Design the upright plate that holds one end of a lift arm's pivot pin. Each of two arms swings ±10° between a pair of these plates, set 95 mm apart, so we need 600 a year. Measure from the axis of the pin, which is 25 mm in diameter. The chassis floor lies 261 mm below. A cross tube 60 mm wide stands on that floor, with its rear face 170 mm ahead of the pin and its top 181 mm below it. A sheet cover stands 52 mm behind the pin, from the tube's top level upwards. An 80 mm square brace joins the two arms at the pin's height and swings with them across the inner plates; with the arms level, its rear face is 70 mm ahead of the pin. The tilt cylinder drives the arms forward with 24 kN, or 6 kN on each plate. Concrete splashes and wash water reach everything here.

The load is a forward pull high above a thin floor, so the plate should lean on the cross tube. I cut it by laser from 12.7 mm S235 and shape its foot to stand on the floor, butt against the tube's rear face and lap over its top. The toe is 16 mm high at its end.

A head of 40 mm radius surrounds a 25.2 mm hole, and the pin bears with 6,000 / (25 × 12.7) = 19 MPa. At 118 mm below the pin the plate is about 116 mm wide. There it bends with 0.71 kN m, or 25 MPa. In its own plane it is therefore stiff.

The rear edge runs out to 48 mm behind the pin at the floor. At the cover's foot it is still 6 mm clear. The front edge is hollow to let the arms' brace swing down: at 10° it passes with about 10 mm to spare. Cut edges are brushed to a 0.3 mm break so that paint holds on them.

CAD program (build123d, mm):

```python
"""Tower. It laps over the front tube, which takes the pull of the lift arms."""

import math
from build123d import *

T6 = 6.35
T13 = 12.7
EDGE_BREAK = 0.3  # brushed onto open cut edges of pieces too large for the tumbler
CLEARANCE = 390
DECK = CLEARANCE + T6
RAIL_W = 60
FRONT_RAIL_H = 80
FRONT_END_X = -350
PIN = 25
PIN_HOLE = 0.2
PIVOT_X = -580
PIVOT_Z = 657
CUT = Mode.SUBTRACT


def polar(r, angle):
    return r * math.cos(math.radians(angle)), r * math.sin(math.radians(angle))


def shape(*corners, mode=Mode.ADD):
    """In a sketch: a polygon whose corners are (x, y) or (x, y, radius)."""
    points = [Vector(c[0], c[1]) for c in corners]
    if sum(a.cross(b).Z for a, b in zip(points, points[1:] + points[:1])) < 0:
        points.reverse()
    face = Face(Wire.make_polygon(points))
    for x, y, radius in (c for c in corners if len(c) > 2 and c[2]):
        face = face.fillet_2d(radius, [face.vertices().sort_by_distance((x, y, 0))[0]])
    add(face, mode=mode)


def lug(x, y, radius, *root):
    """In a sketch: a round end about (x, y) whose flanks run to the root's corners, given clockwise."""
    tangents = []
    for (px, py, *_), way in ((root[0], 1), (root[-1], -1)):
        angle = math.degrees(math.atan2(py - y, px - x) + way * math.acos(radius / math.hypot(px - x, py - y)))
        tangents.append(tuple(a + b for a, b in zip((x, y), polar(radius, angle))))
    shape(tangents[0], *root, tangents[1])
    with Locations((x, y)):
        Circle(radius)


def holes(diameter, *spots):
    """In a sketch: round holes."""
    with Locations(*spots):
        Circle(diameter / 2, mode=CUT)


def break_edges(sheet, size):
    """Chamfers the cut edges of a sheet on both its faces, which run on through the bends; size 0 leaves it as cut."""
    if size:
        faces, meeting, rims = sheet.faces().sort_by(SortBy.AREA), {}, []
        for face in faces:
            for edge in face.edges():
                meeting.setdefault(edge, []).append(face)
        for skin in ([faces[-1]], [faces[-2]]):
            for face in skin:
                for edge in face.edges():
                    beside = next(f for f in meeting[edge] if f != face)
                    lean = beside.normal_at(edge @ 0.5).dot(face.normal_at(edge @ 0.5))
                    if lean < 0.1:
                        rims.append(edge)
                    elif lean > 0.999 and beside not in skin:
                        skin.append(beside)
        chamfer(rims, size)


edge_break = EDGE_BREAK

end, top = FRONT_END_X - PIVOT_X, DECK + FRONT_RAIL_H - PIVOT_Z
with BuildPart() as tower:
    with BuildSketch():
        lug(0, 0, 40, (72, -118), (end, top + 16), (end, top), (end - RAIL_W, top), (end - RAIL_W, DECK - PIVOT_Z), (-48, DECK - PIVOT_Z))
        holes(PIN + PIN_HOLE, (0, 0))
    extrude(amount=T13)
    break_edges(tower, edge_break)

result = tower.part
```
